A flag on a sliding carriage trips three slotted photo sensors, which tell the controller where home and the two ends are.

- The sensors stand at y −312, −245 and 312, measured from mid-travel. Their slots are 5 mm wide and 9 deep, in line with the travel.
- The end sensors must trip when the carriage is 262 mm from mid-travel and stay blocked to 307.
- The home sensor must stay blocked from its switching point to the near end of stroke at −260, so that the controller knows which way to go.
- The flag hangs from a flat face 6.5 mm above the sensors' tops. That face has M3 threads 8 mm outboard of the slots' centre, at y ±40 from the carriage's middle, and ends 12 mm outboard.
- Screw heads must pass over the sensors.
- Cleanroom; 150 a year.

The end sensors fix the length: 312 − 262 = 50 mm each way from the carriage's middle, so 100 in all. That also keeps the home sensor blocked from −195 to −295, past the near end.

An angle laser-cut and folded from 1.5 mm stainless 304 does the job with one bend and needs no coating. Its upright leg runs in the middle of the 5 mm slot with 1.75 mm each side. It hangs 13.5 mm below the carriage, so it enters the slot by 7 and stays 2 above its floor.

The flat leg reaches 12 mm outboard to the edge of its seat and takes two M3 screws, 80 apart. Below the 1.5 mm sheet a 3 mm head still clears the sensors by 2.

The model, in build123d:

```python
"""Sensor vane."""

import math
from dataclasses import dataclass
from build123d import *

UP = (0, 0, 1)
DOWN = (0, 0, -1)
PITCH = {2.5: 0.45, 3: 0.5, 4: 0.7, 5: 0.8, 6: 1, 8: 1.25}
CLEARANCE = {2.5: 2.9, 3: 3.4, 4: 4.5, 5: 5.5, 6: 6.6, 8: 9, 10: 11}
COUNTERBORE = {4: 8, 5: 9.5, 6: 11, 8: 14}
RUN_OUT = 3  # pitches of drilled hole beyond a blind thread
LEAD_IN = 0.5


@dataclass(frozen=True)
class Holes:
    """Like holes that start at points and run along way. kind: tap or clear (d is the screw's size), drill, spot, ream, bore or slot."""
    kind: str
    d: float
    depth: float
    points: list
    way: tuple = DOWN
    blind: bool = False
    sunk: float = 0  # depth of the counterbore
    stretch: tuple = None  # from centre to centre of a slot's ends


def row(count, pitch):
    return [(k - (count - 1) / 2) * pitch for k in range(count)]


def grid(us, vs):
    return [(u, v) for u in us for v in vs]


def at_z(z, pattern):
    return [(x, y, z) for x, y in pattern]


SADDLE_W = 216
SHEET, BEND_R = 1.5, 1.5
SENSOR_X = 96
VANE_L, VANE_DROP = 100, 13.5
VANE_PATTERN = grid([104], row(2, 80))
VANE_HOLES = {"vane screws": Holes("clear", 3, SHEET, at_z(-SHEET, [(x - SENSOR_X, y) for x, y in VANE_PATTERN]), UP)}
HALF = SHEET / 2
VANE_SPINE = [(SADDLE_W / 2 - SENSOR_X, -HALF), (0, -HALF), (0, -VANE_DROP)]


def pierce(*groups):
    """Cuts groups of holes into the part being built."""
    for h in groups:
        with Locations(*[Plane(p, x_dir=h.stretch, z_dir=-Vector(h.way)).location for p in h.points]):
            if h.kind in ("ream", "bore"):
                add(fitted_hole(h), mode=Mode.SUBTRACT)
            elif h.kind == "slot":
                add(fitted_slot(h), mode=Mode.SUBTRACT)
            elif h.sunk:
                CounterBoreHole(CLEARANCE[h.d] / 2, COUNTERBORE[h.d] / 2, h.sunk, h.depth)
            else:
                Hole((CLEARANCE[h.d] if h.kind == "clear" else h.d) / 2, h.depth)
            if h.blind and h.kind == "tap":
                Hole(pilot(h)[0] / 2, pilot(h)[1])


def fitted_hole(h):
    """The room that a reamed or bored hole takes, with its lead-in; a blind reamed one ends in the drill's point."""
    r, (drill, deep) = h.d / 2, pilot(h)
    end = [(drill / 2, -h.depth), (drill / 2, -deep), (0, -deep - 0.3 * drill)] if h.blind and h.kind == "ream" else [(0, -h.depth)]
    with BuildPart() as room:
        revolve(outline([(0, 0), (r + LEAD_IN, 0), (r, -LEAD_IN), (r, -h.depth), *end]), Axis.Z)
    return room.part


def fitted_slot(h):
    """The room that a dowel's slot takes, with its lead-in."""
    with BuildPart() as room:
        with BuildSketch():
            SlotCenterToCenter(math.hypot(*h.stretch), h.d)
        extrude(amount=-h.depth)
        with BuildSketch():
            SlotCenterToCenter(math.hypot(*h.stretch), h.d + 2 * LEAD_IN)
        extrude(amount=-LEAD_IN, taper=45)
    return room.part


def pilot(h):
    """Diameter and depth of the hole drilled ahead of a tap or reamer."""
    return (round(h.d - PITCH[h.d], 2), h.depth + RUN_OUT * PITCH[h.d]) if h.kind == "tap" else (h.d - 0.15, h.depth + 1)


def outline(points, plane=Plane.XZ, radius=0):
    """A closed polygon as a sketch, with rounded corners if a radius is given."""
    with BuildSketch(plane) as sketch:
        with BuildLine():
            Polyline(*points, close=True)
        make_face()
        if radius:
            fillet(sketch.vertices(), radius)
    return sketch.sketch


def folded(spine):
    """The section of a folded sheet."""
    with BuildSketch(Plane.XZ) as sketch:
        with BuildLine():
            FilletPolyline(*spine, radius=BEND_R + HALF)
        trace(line_width=SHEET)
    return sketch.sketch


with BuildPart() as part:
    extrude(folded(VANE_SPINE), VANE_L / 2, both=True)
    pierce(*VANE_HOLES.values())

result = part.part
```
